Crumbs from a toaster's chamber must be caught and carried out by hand. The catcher slides on two runners 35 mm either side of the middle, between guides 44.4 mm out, up to a stop; measure lengths from that stop and heights from the runners. Crumbs fall up to 248 mm from the stop and 44 mm from the middle. The chamber's hot floor is 13 mm up. From it a key 8 mm wide hangs on the centre line, 286 mm from the stop, down to 5.5 mm; it must block anything inserted upside down. A spring nose with 39° flanks, 260 mm from the stop and 44 mm to one side, reaches down to 6.5 mm. Lifted by 1.5 mm it pushes with about 2 N; it should hold the catcher in, and is its earth connection. A plastic handle offers two ST2.9 screw bosses, ending 298 mm from the stop, 28 mm either side of the middle and 5.5 mm up. 200,000 a year.

It has to be light, conduct to earth and not rust under damp crumbs, so I use 0.4 mm 5052 aluminium. All four sides are straight bends with open corners, which a progressive die makes without drawing.

The tray is 298 mm long and 88 mm wide, so it covers the whole fall of crumbs and runs with 0.4 mm each side. Its rims are 8 mm high. The handle's end rises to 10 mm, to leave metal above the two 3.4 mm screw holes.

The far end has a gap 13 mm wide whose floor is 4.5 mm up, so it passes 1 mm under the key. Turned over, the tray brings its bottom sheet against the key instead.

A notch 0.7 mm deep in the rim takes the spring's nose, with flanks that match it, so a pull frees the tray. Both rims have the notch. Its floor, 7.3 mm up, keeps the nose lifted by 0.8 mm and pressing with about 1.1 N while the tray is home, which makes the earth connection. A notch 1.5 mm deep would have its floor 6.5 mm up, just where the free nose ends, and nothing would press the nose onto the metal. At the far end the rims slope down by 4 mm, and so lift the nose as the tray goes in.

The part in OpenSCAD (millimetres):

```openscad
/*
Crumb tray.

The stop is at X = 124, and lengths from it run toward -X; Z = 0 is the top of the runners.
TRAY_Z, KEY_Z and HANDLE_SCREW_Z are heights above the table, which is 11 mm below the runners.
*/

$fn = 96;

SHEET = 0.4;
SCREW_CLEAR = 3.4;
TRAY_X = [-174, 124];
TRAY_Y = 44;
TRAY_Z = 11;
TRAY_H = 8;
DETENT_X = -136;
DETENT_H = 0.7;  // shallow, so that the spring's nose stays lifted by 0.8 and presses
DETENT_SLOPE = 0.8;
KEY_W = 8;
KEY_Z = 16.5;
HANDLE_SCREW_Y = 28;
HANDLE_SCREW_Z = 16.5;
SIDES = [-1, 1];
EPS = 0.1;

x0 = TRAY_X[0];
x1 = TRAY_X[1];
key_z0 = KEY_Z - TRAY_Z - 1;
key_z1 = TRAY_H + 2;

// Quarter arc about c, from angle a through 90 degrees in direction dir.
function quarter(c, r, a, dir = 1) =
    let (n = $fn / 4)
    [for (i = [0 : n]) c + r * [cos(a + dir * 90 * i / n), sin(a + dir * 90 * i / n)]];

// Bent sheet: a floor from a0 to a1 with walls up to h0 and h1, with inside radius r.
module strip(a0, a1, h0, h1, width, t = SHEET, r = SHEET) {
    outer = r + t;
    c0 = [a0 + outer, outer];
    c1 = [a1 - outer, outer];
    linear_extrude(width, center = true)
        polygon(concat(
            [[a0, h0]],
            quarter(c0, outer, 180),
            quarter(c1, outer, 270),
            [[a1, h1], [a1 - t, h1]],
            quarter(c1, r, 360, -1),
            quarter(c0, r, 270, -1),
            [[a0 + t, h0]]
        ));
}

module ends() {
    rotate([90, 0, 0])
        strip(x0, x1, TRAY_H + 2, TRAY_H, 2 * TRAY_Y - 12);
}

module rims() {
    translate([(x0 + x1) / 2, 0, 0])
        rotate([90, 0, 90])
            strip(-TRAY_Y, TRAY_Y, TRAY_H, TRAY_H, x1 - x0 - 4);
}

module screws() {
    for (s = SIDES)
        translate([x0 - 1, s * HANDLE_SCREW_Y, HANDLE_SCREW_Z - TRAY_Z])
            rotate([0, 90, 0])
                cylinder(d = SCREW_CLEAR, h = 3);
}

// passes the floor's key only the right way up
module key() {
    translate([x1 - 1, 0, (key_z0 + key_z1) / 2])
        rotate([90, 0, 90])
            linear_extrude(2)
                offset(r = 1)
                    square([KEY_W + 5 - 2, key_z1 - key_z0 - 2], center = true);
}

// the rims' notch for the spring, and their lead-in
module notch() {
    translate([DETENT_X, 0, TRAY_H - DETENT_H])
        rotate([90, 0, 0])
            linear_extrude(2 * (TRAY_Y + EPS), center = true)
                polygon([[-1, 0], [1, 0], [1 + 2 / DETENT_SLOPE, 2], [-1 - 2 / DETENT_SLOPE, 2]]);
}

module lead_in() {
    rotate([90, 0, 0])
        linear_extrude(2 * (TRAY_Y + EPS), center = true)
            polygon([
                [x1 - 14, TRAY_H],
                [x1 - 1.5, TRAY_H - 4],
                [x1 - 1.5, TRAY_H + EPS],
                [x1 - 14, TRAY_H + EPS]
            ]);
}

difference() {
    union() {
        ends();
        rims();
    }
    screws();
    key();
    notch();
    lead_in();
}
```
